- A pair of these holds one shoulder belt away from a leaning post behind the pilot's seat.
- Post: box tube 25 × 25 mm with two sleeved M5 holes, 32 mm apart on its axis. One arm lies on each side of it. Datum: midway between these holes.
- Belt: its metal tab turns on an M8 bolt 185 mm from the datum, square to the post. Spacers 13 mm in diameter keep tab and arms apart.
- The tab's wide head begins 22 mm beyond the bolt's centre and must stay free to swing.
- Pull: 1,030 N per belt, shared by the pair, 8° off the line from post to bolt.
- Dry, indoors. Four a year.

The belt pulls almost along the arm, so each plate is mainly a tie for 515 N. Flat 3 mm 6061-T6, cut by laser, is enough and needs no bending.

The 8° leaves 72 N sideways at 185 mm, or 13 N m at the post. I make the root 58 mm wide there, which leaves 10 mm of metal between each bolt hole and the side edge. With both holes out the modulus is about 1,390 mm³, and the bending stress under 10 MPa.

From 30 mm above the post's axis the plate tapers to 28 mm at the tip. Beside the 9 mm bolt hole that leaves 21 × 3 mm, where the pull makes about 8 MPa. The tip ends 14 mm beyond the bolt, short of the tab's head at 22. All corners are rounded to 9 mm, since the arms stand near the pilot's shoulders.

The part in CadQuery (millimetres):

```python
"""Harness arm. Stands square to a rear strut (x), and holds a shoulder strap at its tip."""

import cadquery as cq

M5_HOLE = 5.5
M8_HOLE = 9
HARNESS_REACH = 185
HARNESS_T = 3
HARNESS_BOLT = 16
HARNESS_ROOT, HARNESS_TIP, HARNESS_HEEL = 58, 28, 16

root, tip, end = HARNESS_ROOT / 2, HARNESS_TIP / 2, HARNESS_REACH + HARNESS_TIP / 2

plate = (
    cq.Workplane("XY")
    .polyline([(-root, -HARNESS_HEEL), (root, -HARNESS_HEEL), (root, 30), (tip, end), (-tip, end), (-root, 30)])
    .close()
    .extrude(HARNESS_T)
    .edges("|Z")
    .fillet(9)
    .faces(">Z")
    .workplane(origin=(0, 0, 0))
    .pushPoints([(-HARNESS_BOLT, 0), (HARNESS_BOLT, 0)])
    .hole(M5_HOLE)
    .faces(">Z")
    .workplane(origin=(0, 0, 0))
    .pushPoints([(0, HARNESS_REACH)])
    .hole(M8_HOLE)
)

result = plate
```
